- Glued to a van's windscreen; a mirror's foot slides down over it and is locked by a set screw.
- Datum: the closed upper end of the foot's pocket Y 0, downward positive; the foot's glass-side face Z 0, away from the glass positive; mm.
- Pocket: 16.6 wide at Y 0, widening 2 degrees a side; 34 long, open below; corner radii 1; ceiling at Z 4.7 or higher.
- Rails: sloping flanks. At Y 0 they are 12.4 apart at Z 0 and 16.0 apart at Z 3.7; at Y 29, 14.4 and 18.0.
- M5 set screw: presses toward the glass at Y 17.
- The foot must stay clear of the glass.
- Load: 100 N downward, with 14 N m tending to peel it off.
- Damp from misted glass, -20 to 80 C; 30,000 a year.

The foot's rails fix the flanks: the button widens away from the glass and toward its lower end, so the mirror's weight seats it and the set screw draws the bevels tight.

Length is free up to 34 mm. I take 29, which keeps the button hidden inside the foot and reaches 12 mm past the set screw. The glued face averages 13.4 mm wide, so 14 N m pulls at its edge with 6 x 14000 / (13.4 x 29²) = 7.5 MPa. The glue must be tested for that.

It is 5 mm thick, of which 0.5 mm stands out of the foot and keeps it off the glass. Its 3 mm corners clear the pocket's 1 mm ones.

Stainless steel resists the damp. The shape widens one way only, so it can be pressed in a tapered die and sintered. Upright lands, 0.8 and 0.5 mm high, border the bevels and spare the punches a knife edge. The glued face is ground flat.

The part in OpenSCAD (millimetres):

```openscad
// Button. Y points up the glass here: the pocket's closed end, Y 0 in the brief, is at Y 34. Z is as in the brief.

$fn = 96;

// the usual windscreen mirror button
BUTTON_L = 29;
BUTTON_W = 18;
BUTTON_T = 5;
BUTTON_Y = 5;
BUTTON_BEVEL = 1.8;
BUTTON_TAPER = 2;
BUTTON_PROUD = 0.5;

// A polygon on the XZ plane, extruded equally to both sides.
module prism(points, width) {
    rotate([90, 0, 0])
        linear_extrude(height = width, center = true)
            polygon(points);
}

// The button's tapering body with bevelled rails.
module dovetail() {
    top = BUTTON_T - BUTTON_PROUD;
    tip = BUTTON_Y + BUTTON_L;
    half = BUTTON_W / 2 - BUTTON_L * tan(BUTTON_TAPER);
    land = top - 0.8;
    heel = BUTTON_W / 2;
    rail = [
        [-BUTTON_BEVEL, -1],
        [-BUTTON_BEVEL, 0],
        [BUTTON_BEVEL, 2 * land],
        [BUTTON_BEVEL, -1]
    ];

    difference() {
        translate([0, 0, -BUTTON_PROUD])
            linear_extrude(height = BUTTON_T)
                offset(r = 3) offset(delta = -3)
                    polygon([[heel, BUTTON_Y], [half, tip], [-half, tip], [-heel, BUTTON_Y]]);

        for (side = [0, 1])
            mirror([side, 0, 0])
                translate([half, tip, 0])
                    rotate([0, 0, BUTTON_TAPER])
                        prism(rail, 3 * BUTTON_L);
    }
}

dovetail();
```
